- When a prosthetic finger's middle joint bends, this link makes the fingertip bend too.
- It joins two parallel 2.5 mm pins, 13.65 mm apart, and turns on both.
- At each end it runs in a slot 2.2 mm wide, whose floor lies 2.5 mm from the pin's axis.
- Load: 400 N on the fingertip acts 20 mm from the tip joint; this link holds it at 7.1 mm from the same joint, in compression.
- Sweat and rinsing water reach it, and oil is renewed only at service.
- Life: 250,000 bends. Number: 600 a year.

The fingertip load comes to 400 x 20 / 7.1 = 1130 N of compression. A flat bar with round ends carries that directly.

The slots leave little choice of section. At 2 mm thick it runs with 0.1 mm a side, and at 4.6 mm high its ends clear the slots' floors by 0.2 mm. The bar then sees 1130 / (2 x 4.6) = 123 MPa, and the pins bear with 1130 / (2 x 2.5) = 226 MPa. That is high for a bare eye but comes only once; daily loads are far lower.

304 sheet needs no coating in sweat. The outline is laser-cut. The holes are drilled and reamed in a jig to 2.53 mm, because a laser's edge is too rough to turn on a pin and the pin distance sets the fingertip's angle.

CAD program (build123d, mm):

```python
"""Coupler, drawn where it sits in the straight finger: the origin is on the knuckle pin's axis, x toward the palm, z toward the tip, y along the pins."""

import math
from build123d import *

def out(point, lean, distance):
    """The point that lies so far from another at that lean."""
    return point[0] + distance * math.sin(math.radians(lean)), point[1] + distance * math.cos(math.radians(lean))


def lean_of(a, b):
    return math.degrees(math.atan2(b[0] - a[0], b[1] - a[1]))


def eye(centre, radius):
    """A node of an outline that wraps round a circle; a plain node (x, z, r) is a corner rounded to r."""
    return *centre, radius, True


B2 = (4.3, 43)
D = (-2.2, 55)
SMALL_PIN = 2.5
RUN = 0.03
COUPLER_T, COUPLER_H = 2, 4.6


def at(point, y=0, lean=0):
    """A place in the finger, with its z axis at that lean."""
    return Pos(point[0], y, point[1]) * Rot(0, lean, 0)


def across(point, length):
    """The place of a pin hole that runs across the finger."""
    return at(point, length / 2) * Rot(90, 0, 0)


def outline(nodes, plane=Plane.XZ):
    """A face bounded by lines and tangent arcs, counter-clockwise through corners and round eyes."""
    wrap = lambda node: node[2] if len(node) > 3 else 0
    lines, edges = [], []
    for a, b in zip(nodes, nodes[1:] + nodes[:1]):
        side = lean_of(a, b) + math.degrees(math.acos((wrap(a) - wrap(b)) / math.dist(a[:2], b[:2])))
        lines.append([Vector(out(a, side, wrap(a))), Vector(out(b, side, wrap(b)))])
    ways = [(b - a).normalized() for a, b in lines]
    for k, node in enumerate(nodes):
        setback = (node[2] - wrap(node)) * math.tan(math.radians(ways[k - 1].get_angle(ways[k])) / 2)
        lines[k - 1][1] -= ways[k - 1] * setback
        lines[k][0] += ways[k] * setback
    for k, node in enumerate(nodes):
        if node[2]:
            edges.append(Edge.make_tangent_arc(lines[k - 1][1], ways[k - 1], lines[k][0]))
        edges.append(Edge.make_line(*lines[k]))
    return plane * Face(Wire(edges))


with BuildPart() as coupler:
    extrude(outline([eye(B2, COUPLER_H / 2), eye(D, COUPLER_H / 2)]), COUPLER_T / 2, both=True)
    for point in (B2, D):
        add(across(point, COUPLER_T) * Solid.make_cylinder((SMALL_PIN + RUN) / 2, COUPLER_T), mode=Mode.SUBTRACT)

result = coupler.part
```
